- Where it goes: round each end of the carbon fibre tube in a robot's upper arm, to keep the tube's end from splitting.
- Tube: 110 mm outside, 104 mm bore. A metal fitting is bonded inside each end.
- Datum: the tube's end face. There the fitting's outside is 116 mm at one end of the arm and 118 mm at the other; the part should not stand out beyond either.
- A cable lies along the tube, starting 22 mm from the end face.
- Load: the joint bends the tube by up to 433 N m, so the inner fitting pushes the tube's wall outward.
- Low mass matters, as the arm carries it.
- Coolant drips; people may touch it.
- 200 a year.

A tube wrapped from thin plies is weakest where its end is pried open. A closed hoop round the outside takes that force in tension.

The bore is 110.2 mm, which leaves 0.1 mm a side for glue. That film also keeps the aluminium off the carbon, where a wet contact would corrode it. Nothing on the ring centres it, so the glue needs glass beads of 0.05 mm mixed in; without them the ring can settle against the tube on one side.

The outside is 116 mm, flush with the smaller fitting and 1 mm below the larger. The wall is then 2.9 mm, about as thick as the tube's own. The length of 20 mm stays short of the cable at 22 mm.

6061 is light and turns cleanly. The ring is turned from tube, as solid bar would go mostly to chips. All four edges have a 0.5 mm chamfer: it leads the tube in, holds surplus glue and spares hands.

The model, in build123d:

```python
"""Upper arm ferrule. Hoop that keeps the end of a carbon tube from splitting."""

from types import SimpleNamespace as Sizes
from build123d import *

UPPER_TUBE = Sizes(d=110, bore=104, length=390, lap=65, ferrule=(116, 20))


def bevelled(corners):
    """The points of an outline; a third number chamfers that corner."""
    points = []
    for k, (a, b, *edge) in enumerate(corners):
        for other in (corners[k - 1], corners[(k + 1) % len(corners)]) if edge else ():
            way = Vector(other[0] - a, other[1] - b).normalized() * edge[0]
            points.append((a + way.X, b + way.Y))
        points += [] if edge else [(a, b)]
    return points


def section(corners, plane=Plane.XZ):
    with BuildSketch(plane) as sketch:
        Polygon(*bevelled(corners), align=None)
    return sketch.sketch


def ferrule_outline(tube):
    bore, (d, length) = tube.d / 2 + 0.1, tube.ferrule
    return [(bore, 0, 0.5), (d / 2, 0, 0.5), (d / 2, length, 0.5), (bore, length, 0.5)]


tube = UPPER_TUBE

with BuildPart() as ferrule:
    revolve(section(ferrule_outline(tube)), Axis.Z)

result = ferrule.part
```
